At the rear of a camera gimbal, a 10 × 19 × 5 mm sealed ball bearing supports the roll axle and has to be held on two rubber isolators. With the roll axis as datum and x counted rearward from the gimbal's centre, the bearing's inner face lies at x 47 and the axle's 12 mm hexagon collar ends at x 46; the collar turns and floats 1 mm each way. The isolators' tops are at z −12, x 49, y ±31, with M3 studs 6 mm long pointing up. A 1 mm thick cap, 32 × 23 mm with a 17 mm hole and two screw holes 26 mm apart, closes the outer side. The bearing passes on up to 144 N across the axis, and ten carriers are built a year.

A bearing seat needs a close bore, so this is a 6 mm plate of 6061-T6, milled, with the 19 mm seat cut in the same set-up as the outline.

The seat is 5 mm deep and ends on a 1 mm lip with a 17 mm hole. The lip holds only the outer ring, and the hexagon, 13.9 mm over its corners, can float into the hole without touching. A 0.4 mm lead-in starts the bearing straight, and two M2 threads take the cap.

The plate spans x 46 to 52, which puts the studs at mid-thickness with 1.5 mm of metal on each side of the M3 thread. It is 24 mm high at the bearing, leaving 2.5 mm above and below the seat. Towards the ends the top slopes down, since only the studs' 7.5 mm threads need height there.

The part in OpenSCAD (millimetres):

```openscad
// Bearing carrier.

$fn = 96;

BLOCK_TOP = -13;
YOKE_REAR = -43;
BEARING_D = 19;
BEARING_W = 5;
BEARING_LIP = 1;
LIP_D = 17;
BEARING_WALL = BEARING_LIP + BEARING_W;
LEAD_IN = 0.4;
AXLE_FLOAT = 1;
AXLE_COLLAR = 3;
ROLL_BEARING = AXLE_COLLAR + AXLE_FLOAT - YOKE_REAR;
CAP_SCREWS = 26;
ISOLATOR_X = 49;
ISOLATOR_Y = 31;
TRAVEL = 1;
CARRIER_Y = 35;
CARRIER_Z = BLOCK_TOP + TRAVEL;
CARRIER_CROWN = 14;
CARRIER_CORNER = 1.5;
CARRIER_OUTLINE = [
    [-CARRIER_Y, CARRIER_Z],
    [-CARRIER_Y, -3],
    [-CARRIER_CROWN, -CARRIER_Z],
    [CARRIER_CROWN, -CARRIER_Z],
    [CARRIER_Y, -3],
    [CARRIER_Y, CARRIER_Z]
];
CARRIER_HOLE_D = 8;
CARRIER_HOLE_Y = 21.5;
CARRIER_HOLE_Z = -4.5;
FOOT_TAP = 7.5;
SIDES = [-1, 1];
eps = 0.01;

// Seat for a 6800 bearing, from the shoulder outward along Z, and the threads of its cap.
module bearing_seat() {
    cylinder(d = BEARING_D, h = BEARING_W + eps);
    translate([0, 0, BEARING_W - LEAD_IN])
        cylinder(d1 = BEARING_D, d2 = BEARING_D + 2 * (LEAD_IN + eps), h = LEAD_IN + eps);
    translate([0, 0, -BEARING_LIP - eps])
        cylinder(d = LIP_D, h = BEARING_LIP + 2 * eps);
    for (s = SIDES)
        translate([s * CAP_SCREWS / 2, 0, -BEARING_LIP - eps])
            cylinder(d = 2, h = BEARING_WALL + 2 * eps);
}

// The carriers' outline between two values of x, with a thread for each isolator's stud.
module carrier_plate(start, end) {
    difference() {
        translate([start, 0, 0])
            rotate([90, 0, 90])
                linear_extrude(end - start)
                    difference() {
                        offset(r = CARRIER_CORNER)
                            offset(delta = -CARRIER_CORNER)
                                polygon(CARRIER_OUTLINE);
                        for (s = SIDES)
                            translate([s * CARRIER_HOLE_Y, CARRIER_HOLE_Z])
                                circle(d = CARRIER_HOLE_D);
                    }
        for (s = SIDES)
            translate([ISOLATOR_X, s * ISOLATOR_Y, CARRIER_Z - eps]) {
                cylinder(d = 3, h = FOOT_TAP + eps);
                cylinder(d = 2.5, h = FOOT_TAP + 1 + eps);
            }
    }
}

difference() {
    carrier_plate(ROLL_BEARING - BEARING_LIP, ROLL_BEARING + BEARING_W);
    translate([ROLL_BEARING, 0, 0])
        rotate([90, 0, 90])
            bearing_seat();
}
```
